- Joins a motor to the front of a blower casing and closes the opening through which the wheel goes in.
- Datum: the shaft's axis and the casing's front face, which is vertical.
- Casing: 1.5 mm sheet with a 248 mm opening. Four M5 nuts sit on a 270 mm circle, at 45 degrees to the vertical.
- Motor: 143 mm across, 130 mm long, 5.2 kg, all in front of this part. It has a 12.7 mm shaft and four M5 threads on a 131 mm circle, at 0 and 90 degrees.
- The wheel, 240 mm across and 1.3 kg, hangs on the shaft inside the casing. Motor and wheel must come out together for service.
- Torque is about 2.5 N·m (370 W at 1,400 rpm). Speeds reach 28 revolutions a second.
- The casing stands in the blower's own suction space, so a small leak does no harm. The air is contaminated.
- 2,000 pieces a year.

A flat disc does the whole job: 288 mm across, laser cut from 3 mm 304. It overlaps the 248 mm opening by 20 mm all round. When its four outer screws are undone, motor, disc and wheel draw out as one unit, with 4 mm around the wheel.

The motor overhangs. Its weight acts about 65 mm in front of the disc, so the moment is 5.2 x 9.81 x 0.065 = 3.3 N·m. The outer screws lie in two rows 191 mm apart, so each upper screw sees only about 9 N from it. Strength is therefore no concern, but rocking is. At 3 mm the disc is eight times as stiff in bending as the casing's 1.5 mm sheet would be. Vibration over the speed range is to be tested.

All eight screw holes are 5.5 mm. The centre hole is 16 mm and leaves 1.6 mm around the shaft. There is no gasket, since what leaks out is drawn straight back into the blower.

The part in build123d (millimetres):

```python
"""Motor mount, drawn lying flat: z = 0 is the casing's front face, and z runs forward along the shaft's axis, toward the motor."""

from build123d import *

PLATE = 3
MOTOR_PCD = 131
MOUNT_PCD = 270
MOTOR_HOLES, MOUNT_HOLES = list(PolarLocations(MOTOR_PCD / 2, 4)), list(PolarLocations(MOUNT_PCD / 2, 4, 45))


def holes(d, places, reach=6):
    with Locations(*places):
        Cylinder(d / 2, 2 * reach, mode=Mode.SUBTRACT)


def disc(d, z0, z1, mode=Mode.ADD):
    with Locations((0, 0, (z0 + z1) / 2)):
        Cylinder(d / 2, z1 - z0, mode=mode)


with BuildPart() as mount:
    disc(MOUNT_PCD + 18, 0, PLATE)
    holes(16, [Pos()])
    holes(5.5, MOUNT_HOLES + MOTOR_HOLES)

result = mount.part
```
